Sixteen fingers, eight to a side, carry a 50 kg bag in a robot gripper; that makes 6,400 a year. Each hangs from a 30 x 30 mm steel bar, which may be drilled to suit. Take the middle of the bar's underside as datum, with the comb upright, 1° short of shut. The comb swings about an axis 144 mm above the datum. The gripper's midplane is 240 mm inward, where the opposite fingers come from the other side. The bag is up to 420 mm wide and 180 thick, and a pad above it starts 5 mm below the datum. The fingers enter between conveyor rollers that leave 25 mm. Bag and pad press down with 785 N, and a lumpy bag may rest on only six fingers. A finger must not turn in its bar, and must be replaceable with hand tools. It rubs on food sacks.

An L of round rod does this with one bend. Six fingers sharing 785 N take 131 N each; at the tip, 200 mm out, that is 26 N m. A 14 mm rod sees 97 MPa and gives about 4 mm at the tip, and it leaves 5.5 mm to the roller on either side. Stainless 304 needs no paint, which would rub off on the sacks.

The top of the lower leg lies 209 mm below the bar, so a 180 mm bag has 24 mm to spare under the pad, and 21 at the tips once the comb is fully shut. The tip stops 40 mm short of the midplane, or 34 when shut. The bend has a 30 mm radius on the rod's centreline. The tip's edge is rounded to a 5 mm radius, because the sharp edge of a square-cut tip would scrape the sacks and could tear them as the comb shuts.

The upper end is turned down to 12 mm and threaded over 21 mm for a nut above the bar. The thread should not bend, so 24 mm of full 14 mm shank sits in the bar and takes the moment. A 4.2 mm cross hole at the bar's mid-height takes a pin that stops it turning.

The part in CadQuery (millimetres):

```python
"""Tine. The origin lies on the comb's swing axis, 144 mm above the datum; z points up and y inward."""

import cadquery as cq

BAR_DROP = 114
BAR = (30, 30)
TINE_D = 14
TINE_DROP = 360
TINE_REACH = 200
TINE_R = 30
TINE_TIP_R = 5

TINE_TOP = BAR_DROP - 15
TINE_THREAD = 21
TINE_SCREW = 12
TINE_HOLE = 4.2
BAR_Z = -BAR_DROP - BAR[1] / 2

path = (
    cq.Workplane("YZ")
    .moveTo(0, -TINE_TOP)
    .lineTo(0, -TINE_DROP + TINE_R)
    .tangentArcPoint((TINE_R, -TINE_DROP), relative=False)
    .lineTo(TINE_REACH, -TINE_DROP)
)
top = cq.Workplane("XY", origin=(0, 0, -TINE_TOP))
tine = top.circle(TINE_D / 2).sweep(path)

turned_off = (
    cq.Workplane("XY", origin=(0, 0, -TINE_TOP))
    .circle(TINE_D)
    .circle(TINE_SCREW / 2)
    .extrude(-TINE_THREAD)
)
tine = tine.cut(turned_off)

# a cross pin keeps it from turning
pin_hole = cq.Workplane("XZ", origin=(0, 0, BAR_Z)).circle(TINE_HOLE / 2).extrude(8, both=True)
tine = tine.cut(pin_hole)

tine = tine.faces(">Y").edges().fillet(TINE_TIP_R)  # a sharp tip could tear the sacks

result = tine
```
